A drone's folding arm is locked by a hand lever, and this catch keeps the lever shut should its toggle let go. It sits on a flat face under the lever, over an M3 thread 61 mm from the lever's pivot; the lever's tip is about 125 mm from the pivot. From that face, the keeper on the arm starts 16.1 mm down, is 14 mm wide between 18.6 and 20.8 mm, and narrows to a 9 mm neck at 23.3 mm, with 45 degree slopes above and below. It is 9 mm long. The catch must snap on when the lever closes and come off with 5 to 15 N at the lever's tip, for years, in dust and spray. Yearly need: 12,000.

Snapping on and off by hand calls for springs that bend often without tiring, so the catch is a U moulded in acetal, with one leg on each side of the keeper.

The legs are 1.6 mm thick, 10 mm wide and some 21 mm long down to their barbs. Their barbs stand in by 1.8 mm, and each leg spreads 1.6 mm to pass the keeper. That strains the root by 1.5 x 1.6 x 1.6 / 20.8² = 0.9%, modest for acetal, and takes about 5 N a leg. Each snap also pulls open the inner corners where the legs leave the U's base. Sharp, they would see twice that strain or more, and the legs might crack in time, so both corners have a radius of 0.8 mm, half the wall. That keeps the peak to about 1.5 x 0.89 = 1.3%, which acetal bears often, and the screw's head still has room.

Both faces of each barb slope at about 45 degrees, so the catch releases as well as closes. With friction of 0.2 it comes off at 15 N, which is 7 N at the lever's tip; dry and dusty, nearer 10 N. The outside of each leg is jogged behind the barb to keep the wall even. The 3.3 mm screw hole is drilled afterwards, across the mould's pull.

The model, in OpenSCAD:

```openscad
// Lock catch. Its face on the lever is at y = 0, the legs point to -y, and z runs along the lever, with the screw at z = 5.

$fn = 96;

CATCH_REACH = 20.6;
CATCH_BARB = 1.8;
CATCH_HOLE = [0, -1.6, 5];

height = 10;
taper = 0.5;
root_r = 0.8;

function unit(v) = v / norm(v);

// The inward normal of the edge from a to b, on a clockwise outline.
function inward(a, b) = let (d = unit(b - a)) [d.y, -d.x];

// A clockwise outline with every edge moved inward by t, its corners kept sharp.
function inset(pts, t) =
    let (n = len(pts))
    [for (i = [0 : n - 1])
        let (
            before = inward(pts[(i + n - 1) % n], pts[i]),
            after = inward(pts[i], pts[(i + 1) % n])
        )
        pts[i] + t * (before + after) / (1 + before * after)];

// The clockwise outline extruded from z = 0 to h, narrowing upward by the draft angle taper.
module prism(pts, h, taper) {
    n = len(pts);
    top = inset(pts, h * tan(taper));
    polyhedron(
        points = concat(
            [for (p = pts) [p.x, p.y, 0]],
            [for (p = top) [p.x, p.y, h]]
        ),
        faces = concat(
            [[for (i = [n - 1 : -1 : 0]) i]],
            [[for (i = [0 : n - 1]) n + i]],
            [for (i = [0 : n - 1]) [i, (i + 1) % n, n + (i + 1) % n]],
            [for (i = [0 : n - 1]) [i, n + (i + 1) % n, n + i]]
        )
    );
}

// Both faces of each barb slope at 45 degrees: 7 N at the lever's tip, or 10 N when dry and dusty, draws it off its keeper.
module catch_moulding() {
    y = -CATCH_REACH;
    tip = 7.2 - CATCH_BARB;
    // the root's inner corner, which each snap pulls open, is rounded to half the wall
    root = [for (i = [0 : $fn / 4])
        let (a = i * 360 / $fn)
        [7.2 - root_r + root_r * cos(a), -1.6 - root_r + root_r * sin(a)]];
    leg = concat([
        [8.8, 0],
        [8.8, y - 0.6],
        [7.5, y - 1.9],
        [9.1, y - 3.6],
        [7.9, y - 4.7],
        [tip, y - CATCH_BARB - 0.3],
        [tip, y - CATCH_BARB],
        [7.2, y]
    ], root);
    other_leg = [for (i = [len(leg) - 1 : -1 : 0]) [-leg[i].x, leg[i].y]];
    prism(concat(leg, other_leg), height, taper);
}

// A hole along y, open toward -y.
module drilled(at, d, depth) {
    translate(at)
        rotate([90, 0, 0])
            translate([0, 0, -depth])
                cylinder(d = d, h = depth + 1);
}

difference() {
    catch_moulding();
    drilled(CATCH_HOLE, 3.3, 3);
}
```
